Each main wheel of an unmanned aircraft turns on a fixed axle held by one side only. From the leg's outer face outward come a 5 mm spacer and then a 26 mm stack of two 6 mm bore bearings with a spacer between them. The leg itself is 6 mm thick, has a 6.1 mm hole and takes an M6 lock nut, 7 mm high, on its inner face. The outer bearing's inner ring is 8.9 mm across, and nothing may touch the seal or ring round it. When one wheel lands first, 420 N acts at the middle of the wheel, 18 mm from the leg. Grit and water reach both ends, and wheels are changed in the field with hand tools. That makes 48 axles a year.

As a cantilever, the axle bends most at the leg's outer face: 420 × 18 = 7,560 N mm. A 6 mm pin has a section modulus of 21 mm³, so the stress is about 360 MPa. Mild steel would bend, so I turn it from tempered 42CrMo4 bar and plate it.

The shank is 5.99 mm, an easy slide through the bearings. The clamped stack is 26 + 5 + 6 = 37 mm, and I add 9 mm for the M6 end, so the nut is fully engaged with 2 mm to spare.

The head is 8.8 mm across, which lets it press on the inner ring alone and leave the seal free. It is only 3 mm high and carries a 1.5 mm screwdriver slot, so the axle can be held still while the nut is tightened from the other side.

The model, in CadQuery:

```python
"""Main axle. z = 0 lies under the head, on the outer bearing, and z points outward; the leg's outer face is at z = -31."""

import cadquery as cq

HUB_W = 26
AXLE_D = 6
WHEEL_SPACER = 5
AXLE_HEAD = 3
AXLE_SLOT = 1.5
AXLE_END = 9
LEG_T = 6


def turned(profile):
    """The profile (radius, z) turned about z."""
    return cq.Workplane("XZ").polyline(profile).close().revolve(360, (0, 0), (0, 1))


MAIN_GRIP = HUB_W + WHEEL_SPACER + LEG_T
grip = MAIN_GRIP

r, end = AXLE_D / 2 - 0.005, -grip - AXLE_END
part = turned([(0, AXLE_HEAD), (3.6, AXLE_HEAD), (4.4, AXLE_HEAD - 0.8), (4.4, 0), (r, 0), (r, end + 0.7), (r - 0.7, end), (0, end)])
slot = (
    cq.Workplane("XY")
    .workplane(offset=AXLE_HEAD - AXLE_SLOT)
    .box(10, AXLE_SLOT, AXLE_SLOT, centered=(True, True, False))
)

result = part.cut(slot)
```
